A lathe's drawtube, M85 x 2 male, can't turn. This nut joins it to the chuck's plunger: it must turn freely in the plunger while being screwed on, then pass 28.4 kN of pull, or push the plunger forward.

Distances are from the plunger's rear face.

- Ahead: a recess 92.4 across and 15.5 deep.
- Behind: a ring with a pocket 104.4 across and 6.2 deep, then a 95.2 bore through to 14.5.
- The spindle's cone comes as near as 16 behind.
- A sprung 4.5 ball presses inward 10 behind and must hold the setting, in steps of 0.2 mm or finer along the tube.
- The key comes from the front, through the plunger's 80 bore; 65 bar must pass.
- The thread needs at least 20 mm of length.
- 600 a year.

Tempered 42CrMo4 hollow bar is strong enough as supplied, so the nut is only turned, threaded, slotted and drilled.

Behind the plunger's face there is room for about 15 mm, too little for the thread. A spigot 92 across therefore reaches 15 into the plunger. The nut is 30 long and has 22 of thread behind a 4 mm relief. The wall over that relief is 3 mm.

The flange is 104 across and 6 thick, with 0.2 of play in its pocket. It bears on about 1,060 mm², so 28.4 kN gives 27 MPa.

A front lip, 4 thick with a 75 bore, carries four rounded key slots, 2.5 deep. Twelve shallow dimples round the 95 neck catch the ball. One dimple is 2 / 12 = 0.17 mm along the tube.

The part in OpenSCAD (millimetres):

```openscad
// Draw nut. Its front face is z = 0, the spindle lies toward -z, and the plunger's rear face is at z = -15.
// Only TAIL_Z, RING_Z, NUT_Z and DETENT_Z count from the chuck's front face; RING_Z is the plunger's rear face there.

$fn = 192;
eps = 0.01;

EDGE = 0.5;  // small chamfers
LEAD = 1;  // lead-in chamfers
RUNOUT_W = 4;  // relief for the threading tool
THROUGH_D = 75;
TAIL_Z = -84;  // rear end of the nut; drawn back, it stays 1 ahead of the spindle nose
RING_Z = -69;
NUT_D = 95;
NUT_L = 30;
NUT_LIP = 4;
SPIGOT_D = 92;  // its spigot lies inside the plunger
NUT_Z = TAIL_Z + NUT_L;
SPIGOT_L = NUT_Z - RING_Z;
FLANGE_D = 104;
FLANGE_T = 6;
DRAW_THREAD = 85;
// slots for the tubular key
KEY_SLOTS = 4;
KEY_W = 12;
KEY_R = 40;
DIMPLES = 12;
DIMPLE_D = 4;
DIMPLE_DEEP = 0.2;
DETENT_ANGLE = 60;
DETENT_Z = -79;
DRILL_POINT = 118;

// What a drill of d leaves down from z = 0.
module drilled(d, deep) {
    rotate_extrude()
        polygon([[0, 0], [0, -deep - d / 2 / tan(DRILL_POINT / 2)], [d / 2, -deep], [d / 2, 0]]);
}

// Places its children at the detent; their z points outward.
module detent() {
    rotate([0, 0, DETENT_ANGLE])
        translate([0, 0, DETENT_Z])
            rotate([0, 90, 0])
                children();
}

rim = NUT_D / 2;
spigot = SPIGOT_D / 2;
flange = FLANGE_D / 2;
thread = DRAW_THREAD / 2;
bore = THROUGH_D / 2;
back = -SPIGOT_L - FLANGE_T;

module nut() {
    difference() {
        rotate_extrude()
            polygon([
                [bore, 0], [bore, -NUT_LIP],
                [thread + EDGE, -NUT_LIP], [thread + EDGE, -NUT_LIP - RUNOUT_W],
                [thread, -NUT_LIP - RUNOUT_W], [thread, EDGE - NUT_L],
                [thread + EDGE, -NUT_L], [rim - LEAD, -NUT_L], [rim, LEAD - NUT_L],
                [rim, back], [flange - EDGE, back], [flange, back + EDGE],
                [flange, -SPIGOT_L - EDGE], [flange - EDGE, -SPIGOT_L],
                [spigot, -SPIGOT_L], [spigot, -EDGE], [spigot - EDGE, 0]
            ]);

        for (i = [0 : KEY_SLOTS - 1])
            rotate([0, 0, i * 360 / KEY_SLOTS])
                translate([KEY_R - KEY_W / 2, 0, -NUT_LIP - eps])
                    cylinder(d = KEY_W, h = NUT_LIP + 2 * eps);

        for (i = [0 : DIMPLES - 1])
            rotate([0, 0, i * 360 / DIMPLES])
                translate([0, 0, -NUT_Z])
                    detent()
                        translate([0, 0, rim + 1])
                            drilled(DIMPLE_D, DIMPLE_DEEP + 1);
    }
}

nut();
```
